On the short sides of the gazebo the only rafter lands exactly on the beam's mid-span joint. Please design one part that stiffens this joint and carries the rafter.

Datum: centre of the joint. The beam is 30 mm thick and 120 mm high. Its two lapped halves are 13.5 mm each and 145 mm long, which leaves 3 mm between them. Four M8 bolts pass through at ±45 mm along and ±30 mm up. Two 4.8 mm screws also cross the gap at 0, ±30 mm.

The rafter is a tube 40 mm wide that rises inwards at 25°. Its underside crosses the beam's mid-plane 83.9 mm above datum. It has two M6 threads in that underside, 16.9 and 38.9 mm up the slope from the crossing. The wood may set the rafter a couple of millimetres off along its length.

Snow brings down up to 0.9 kN. Outdoors, 4,000 a year.

The gap between the laps fixes the thickness at 3 mm, and there the four bolts clamp the part without any fastener of its own. So it is one sheet of mild steel: a plate in the joint, a neck out of the top, and a leg bent over under the rafter.

The plate is 143 × 120 mm, 1 mm short of the lap at each end, with 9 mm bolt holes. Square 24 mm windows above and below the centre let the two screws pass; there are two more beside it.

The neck is as wide as the rafter, 40 mm. Straight compression is only 900 / (40 × 3) = 7.5 MPa, but the leg stands to one side and bends the neck as well, so this needs a load test. The bend is 65°, which lays the leg flat on the 25° slope, with an inside radius of 3 mm. The leg ends 12 mm past the second bolt. Its 6.6 mm slots have 4 mm of travel along the rafter.

At 4,000 a year I have it laser-cut and folded, then powder-coated.

CAD program (FreeCAD, mm):

```python
"""Splice bracket. A splice plate whose neck rises out of the beam and is bent under the rafter.

The origin is the centre of the joint; Y is up and Z points out of the gazebo.
"""

import FreeCAD as App
import Part
from FreeCAD import Vector
from math import cos, radians, sin, tan

WIDTH = 3650
COVER = 190
POST = 140
BEAM_Z = 2000
BEAM_H = 120
BEAM_T = 30
SPLICE_PITCH = 90
BOLT_ROWS = 60
LAP = 145
WINDOW = 24
WINDOW_PITCH = (84, 64)
PITCH, EAVE_R, EAVE_Z = 25, 1935, 2110
RAFTER_TUBE = (40, 20, 1.5)
TAB_EDGE = 12
BRACKET_BOLT_V = (140, 162)
PLATE_T = 3
M6_HOLE = 6.6
M8_HOLE = 9
SLOT_TRAVEL = 4
POST_R = (WIDTH - COVER) / 2
BEAM_R, BEAM_MID = POST_R + (POST + BEAM_T) / 2, BEAM_Z + BEAM_H / 2
SIN, COS = sin(radians(PITCH)), cos(radians(PITCH))
RAFTER_HALF, RAFTER_H = RAFTER_TUBE[0] / 2, RAFTER_TUBE[1]
HANDS = {-1: "left", 1: "right"}


def up_slope(r, w=0):
    """The distance v up the slope from the eave, at r from the ridge in plan; w is square out from the top of the rafters."""
    return (EAVE_R - r + w * SIN) / COS


def height(r, w=0):
    """Height above the floor of the layer w, r from the ridge in plan."""
    return EAVE_Z + up_slope(r, w) * SIN + w * COS


def setback(angle, t, radius=None):
    """From the sharp outer corner to the start of a bend; inside radii are one thickness, unless given."""
    return (t + (radius or t)) * tan(radians(angle / 2))


SLOPE = App.Placement(
    Vector(0, EAVE_Z - BEAM_MID, EAVE_R - BEAM_R),
    App.Rotation(Vector(0, SIN, -COS), Vector(-1, 0, 0), Vector(0, COS, SIN), "ZXY"),
)
SPLICE_GRID = [(s * SPLICE_PITCH / 2, k * BOLT_ROWS / 2) for s in HANDS for k in HANDS]


def make_rounded_plate(length, width, x=0, y=0):
    """A plate centred on (x, y), with its corners rounded."""
    plate = Part.makeBox(length, width, PLATE_T, Vector(x - length / 2, y - width / 2, -PLATE_T / 2))
    corners = [e for e in plate.Edges if e.BoundBox.ZLength > PLATE_T / 2]
    return plate.makeFillet(3, corners)


def make_splice_plate():
    centres = [(s * WINDOW_PITCH[0] / 2, 0) for s in HANDS] + [(0, s * WINDOW_PITCH[1] / 2) for s in HANDS]
    windows = [make_rounded_plate(WINDOW, WINDOW, x, y) for x, y in centres]
    holes = [Part.makeCylinder(M8_HOLE / 2, PLATE_T, Vector(x, y, -PLATE_T / 2)) for x, y in SPLICE_GRID]
    return make_rounded_plate(LAP - 2, BEAM_H).cut(windows + holes)


fold = 90 - PITCH
knee = BEAM_R + PLATE_T / 2
neck = height(knee, -RAFTER_H) - BEAM_MID - setback(fold, PLATE_T)
depth = BRACKET_BOLT_V[1] + TAB_EDGE - up_slope(knee, -RAFTER_H) - setback(fold, PLATE_T)


def on_bend(r, angle, along=0):
    """The (y, z) at radius r and angle round the bend, then along its tangent."""
    a = radians(angle)
    return Vector(
        0,
        neck + r * sin(a) + along * cos(a),
        -PLATE_T * 3 / 2 + r * cos(a) - along * sin(a),
    )


# neck, bend and tab, drawn from the side
outer = [on_bend(2 * PLATE_T, a) for a in (0, fold / 2, fold)]
inner = [on_bend(PLATE_T, a) for a in (fold, fold / 2, 0)]
outline = Part.Wire([
    Part.Arc(*outer).toShape(),
    Part.makePolygon([
        outer[-1],
        on_bend(2 * PLATE_T, fold, depth),
        on_bend(PLATE_T, fold, depth),
        inner[0],
    ]),
    Part.Arc(*inner).toShape(),
    Part.makePolygon([
        inner[-1],
        Vector(0, BEAM_H / 2, -PLATE_T / 2),
        Vector(0, BEAM_H / 2, PLATE_T / 2),
        outer[0],
    ]),
])
outline.translate(Vector(-RAFTER_HALF, 0, 0))
tab = Part.Face(outline).extrude(Vector(2 * RAFTER_HALF, 0, 0))
tip = min(tab.Faces, key=lambda f: f.CenterOfMass.z)
tab = tab.makeFillet(4, [e for e in tip.Edges if e.BoundBox.XLength < RAFTER_HALF])


def make_slot(v):
    """A slot through the tab, centred at v up the slope."""
    a, r, w = SLOT_TRAVEL / 2, M6_HOLE / 2, -RAFTER_H - 2 * PLATE_T
    outline = Part.Wire([
        Part.makeLine(Vector(v - a, -r, w), Vector(v + a, -r, w)),
        Part.Arc(Vector(v + a, -r, w), Vector(v + a + r, 0, w), Vector(v + a, r, w)).toShape(),
        Part.makeLine(Vector(v + a, r, w), Vector(v - a, r, w)),
        Part.Arc(Vector(v - a, r, w), Vector(v - a - r, 0, w), Vector(v - a, -r, w)).toShape(),
    ])
    slot = Part.Face(outline).extrude(Vector(0, 0, 4 * PLATE_T))
    slot.Placement = SLOPE
    return slot


# the slots run along the slope; they let the steel frame be squared on the wood
slots = [make_slot(v) for v in BRACKET_BOLT_V]

result = make_splice_plate().fuse(tab).removeSplitter().cut(slots)
Part.show(result)
```
